This cam decides when a toggle clamp locks. It hinges between a link and a slider, and as it comes down on the slider it must tilt a pack of lock plates.

Positions are from the knee pin's axis, with the cam down.
- Knee pin: 4 mm, in the link's fork, 6.3 mm wide.
- Slider pin: 4 mm, 18 back and 6.7 up, in a like fork.
- Slider's floor: 3.8 below, from 6.5 back.
- Slider's pushing face: 23.9 back. The cam must press the first plate 1.1 mm beyond it, 1.5 up, and draw in when the knee lifts.
- Link's boss: 7.9 to 14.1 back. At the highest force its underside rests on the cam, 4.5 up. A screw in it bears 11 back. When pulled, the link may swing 18 degrees off that rest, no more.

The knee brings 5.7 kN, sloping 18 degrees down: 5.4 kN on the plate. 50,000 a year, 200,000 strokes in oil.

The hardest-worked spot is the heel that presses on the first plate. Over 6 mm of width, 5.4 kN is 900 N/mm. With a heel radius of 12 mm the contact stress is √(900 × 115,000/(π × 12)), about 1,660 MPa; a 6 mm radius would give about 2,340. So the heel is a broad curve, and the cam is hardened 42CrMo4.

The heel lies 7 mm behind the slider pin and 5.2 mm below it. Lifting the knee therefore swings it forward, inside the slider's face, and frees the plates.

A flat sole lands on the slider's floor. On top, a flat 4.5 mm above the knee takes the screw's tip and the link's boss. Ahead of it rises a horn, leaning 18 degrees, which catches the boss when the link is pulled.

The cam is 6 mm thick, so the knee pin bears at 5,700/(4 × 6) = 240 MPa. At 50,000 a year, metal injection moulding forms this outline and both 4.1 mm holes together.

CAD program (OpenSCAD, mm):

```openscad
// Cam. The flat sole lands on the slider, the anvil takes the force screw, and the horn keeps the knee from straightening.

$fn = 96;
eps = 0.01;

KNEE = [23, 40.8];
CAM_PIVOT = [41, 47.5];
CAM_HOLE = 4.1;
LOCK_X = 48;
SHELF = 37;
EYE_R = 3.6;
CAM_T = 6;
EAR_X = CAM_PIVOT[0] - EYE_R;
EAR_TOP = CAM_PIVOT[1] + EYE_R;
KNEE_SWING = 17;
HORN_PLAY = 1;
ANVIL = 4.5;
SCREW_X = 11;
BOSS_X = [SCREW_X - 3.1, SCREW_X + 3.1];
CAM_EYE = CAM_PIVOT - KNEE;
SOLE = SHELF - KNEE[1];
CAM_HEEL_R = 12;
CAM_HEEL_Z = 1.5;
CAM_FLANK = 10;
CAM_HEEL_X = LOCK_X - KNEE[0] + CAM_HEEL_R * (1 / cos(CAM_FLANK) - 1);
CAM_TOP = EAR_TOP - KNEE[1];

// Corners are [x, y, fillet radius]
CAM_HEEL = [
    for (c = [[-1.5, 1], [CAM_HEEL_Z, CAM_HEEL_R], [CAM_TOP, 3.5]])
        [CAM_HEEL_X - abs(c[0] - CAM_HEEL_Z) * tan(CAM_FLANK), c[0], c[1]]
];
HORN = [
    for (z = [ANVIL, CAM_TOP])
        [(BOSS_X[0] - z * sin(KNEE_SWING + HORN_PLAY)) / cos(KNEE_SWING + HORN_PLAY), z, 0.8]
];
CAM = concat(
    [[SOLE, SOLE, -SOLE - 0.1], [13, SOLE, 10]],
    CAM_HEEL,
    [[EAR_X - KNEE[0], CAM_TOP, 3.5], [EAR_X - KNEE[0], ANVIL, 0.5]],
    HORN,
    [[1.5, CAM_TOP, 1.5], [SOLE, 2.5, 6]]
);

function xy(c) = [c[0], c[1]];
function unit(v) = v / norm(v);

// Points of the arc that rounds corner p between its neighbours
function corner_arc(before, p, after, r, steps = 24) =
    let (
        u = unit(p - before),
        v = unit(after - p),
        turn = atan2(u[0] * v[1] - u[1] * v[0], u * v),
        side = sign(turn),
        centre = p - u * r * tan(abs(turn) / 2) + side * r * [-u[1], u[0]],
        start = atan2(u[1], u[0]) - 90 * side
    )
    [for (k = [0 : steps])
        let (a = start + turn * k / steps)
        centre + r * [cos(a), sin(a)]];

module outline(corners) {
    n = len(corners);
    polygon([
        for (i = [0 : n - 1])
            for (p = corner_arc(
                xy(corners[(i + n - 1) % n]),
                xy(corners[i]),
                xy(corners[(i + 1) % n]),
                corners[i][2]
            )) p
    ]);
}

difference() {
    linear_extrude(height = CAM_T, center = true)
        outline(CAM);
    for (p = [[0, 0], CAM_EYE])
        translate(p)
            cylinder(d = CAM_HOLE, h = CAM_T + 2 * eps, center = true);
}
```
